This is the outboard side plate of a robot's front flipper, and it takes the whole swing torque: 70 N m in normal work, 180 in a landing.

Origin on the root axis, x toward the tip. The driving hub has a 32 mm spigot and six M6 threads on a 50 mm circle, the first at 30 degrees. Six posts with M5 threads join the opposite plate, at x = 87.5, 112.5 and 137.5, y = ±68. The tip axle, clamped by an M8 screw, must move between x = 212 and 236. Its tensioning block has M4 threads at (188, ±10); a hex key must reach the block's screw, whose socket faces the root at x = 184. This M5 × 30 screw runs 5.5 mm inside the plate, and its socket lies 3 mm deep in the block's thread.

A cover is screwed on outside with M4 at x = 0 and 225, y = ±66. The belt's teeth pass at radius 92 round both axes. Water must drain. Four a year.

The plate works as a deep beam on edge. Even at 1.5 mm thickness throughout, 180 N m on a depth of 180 gives about 22 MPa, so most of it can be thin. Threads and screw seats need more.

I laser-cut it from 4 mm 6061-T6 and mill pockets 2.5 deep from inside. Full thickness stays round the hub, the posts and the cover's M4 threads. The outside stays flat for the cover.

The outline has 90 mm radii round both axes, 2 mm inside the belt's teeth. A 32.2 mm hole centres the hub, and six screws share the torque: 180 / 0.025 / 6 = 1.2 kN each.

A slot 9 mm wide lets the tip axle go back for fitting the belt and forward for tension. A second slot, 40 × 7 at x = 155, lets a ball-end key in to the tensioning screw. Through one of 20 × 7 at x = 165 the key would have to lean 20 degrees, and the thread round the sunk socket allows about 10. Even the longer slot needs 12 with the M5 × 30 screw, so I ask the tensioning block's designer for one 35 long. With the tip axle at x = 225 its socket stands 2 mm clear of the block, and the key leans 14 degrees, of the 25 that a ball end takes. Four 4 mm holes drain the large middle pocket.

The part in build123d (millimetres):

```python
"""Front outer plate."""

import math
from functools import cache
from build123d import *

FLIPPER_L = 225
PLATE_R = 90
PLATE_T = 4
HUB_SPIGOT = 32
HUB_PCD = 50
SPACER_Y = 68
SPACER_PITCH = 25
TENSIONER_X = 188
TENSIONER_SCREWS_Y = (-10, 10)
TIP_SLOT, KEY_SLOT_X, KEY_SLOT = 24, 155, (40, 7)  # a ball-end key reaches the tensioning screw, M5 x 35, through the key slot
COVER_SCREWS = [(x, y) for x in (0, FLIPPER_L) for y in (-66, 66)]
DRAIN_D, DRAINS = 4, [(FLIPPER_L / 2 + x, y) for x in (-SPACER_PITCH, SPACER_PITCH) for y in (-33, 33)]
INNER_POCKETS = [(-60, 0, 36, 80), (200, -38, 88, 36), (200, 38, 88, 36), (275, 0, 44, 90), (183, -71, 60, 22), (183, 71, 60, 22),
                 (36, -56, 56, 44), (36, 56, 56, 44), (-26, -59, 36, 26), (-26, 59, 36, 26)]
OUTER_POCKETS = [*INNER_POCKETS, (110, 0, 80, 80)]
PLATE_WEB_T, POCKET_R = 1.5, 10
CLEARANCE = {3: 3.4, 4: 4.5, 5: 5.5, 6: 6.6, 8: 9}  # ISO 273
Z = Vector(0, 0, 1)
ON_BASE = (Align.CENTER, Align.CENTER, Align.MIN)


def polar(radius, angle):
    return radius * math.cos(math.radians(angle)), radius * math.sin(math.radians(angle))


def bolt_circle(diameter, count, start=0):
    return [polar(diameter / 2, start + 360 * k / count) for k in range(count)]


def level(points, z):
    return [(x, y, z) for x, y in points]


def drill(mouths, way, diameter, depth, sink=None):
    """Holes from each mouth along way; sink is the diameter of a 90 degree countersink."""
    with Locations(*[Plane(origin=mouth, z_dir=way).location for mouth in mouths]):
        Cylinder(diameter / 2, depth, align=ON_BASE, mode=Mode.SUBTRACT)
        if sink:
            Cone(sink / 2, diameter / 2, (sink - diameter) / 2, align=ON_BASE, mode=Mode.SUBTRACT)


def pierce(points, diameter):
    """Round holes in the open sketch."""
    with Locations(*points):
        Circle(diameter / 2, mode=Mode.SUBTRACT)


def pockets(rows, plane, depth):
    """rows: (x, y, length, width), sunk along the plane's normal."""
    with BuildSketch(plane) as outlines:
        for x, y, length, width in rows:
            with Locations((x, y)):
                RectangleRounded(length, width, POCKET_R)
    extrude(outlines.sketch, amount=depth, mode=Mode.SUBTRACT)


SPACER_SCREWS = [(FLIPPER_L / 2 + k * SPACER_PITCH, y) for y in (-SPACER_Y, SPACER_Y) for k in (-1, 0, 1)]
TENSIONER_SCREWS = [(TENSIONER_X, y) for y in TENSIONER_SCREWS_Y]


def flipper_plate(root_hole, thickness):
    with BuildPart() as plate:
        with BuildSketch():
            with Locations((FLIPPER_L / 2, 0)):
                SlotCenterToCenter(FLIPPER_L, 2 * PLATE_R)
            pierce([(0, 0)], root_hole)
            pierce(SPACER_SCREWS, CLEARANCE[5])
            pierce(TENSIONER_SCREWS, CLEARANCE[4])
            with Locations((FLIPPER_L - 1, 0)):  # back for fitting the belt, forward for tension
                SlotCenterToCenter(TIP_SLOT, CLEARANCE[8], mode=Mode.SUBTRACT)
        extrude(amount=thickness)
    return plate.part


@cache
def make_outer_plate():
    with BuildPart() as plate:
        add(flipper_plate(HUB_SPIGOT + 0.2, PLATE_T))
        drill(level(bolt_circle(HUB_PCD, 6, 30), 0), Z, CLEARANCE[6], PLATE_T)
        drill(level(DRAINS, 0), Z, DRAIN_D, PLATE_T)
        pockets(OUTER_POCKETS, Plane.XY, PLATE_T - PLATE_WEB_T)
        with BuildSketch():
            with Locations((KEY_SLOT_X, 0)):
                SlotOverall(*KEY_SLOT)
        extrude(amount=PLATE_T, mode=Mode.SUBTRACT)
    return plate.part


@cache
def make_front_outer_plate():
    with BuildPart() as plate:
        add(make_outer_plate())
        drill(level(COVER_SCREWS, 0), Z, 4, PLATE_T)
    return plate.part


result = make_front_outer_plate()
```
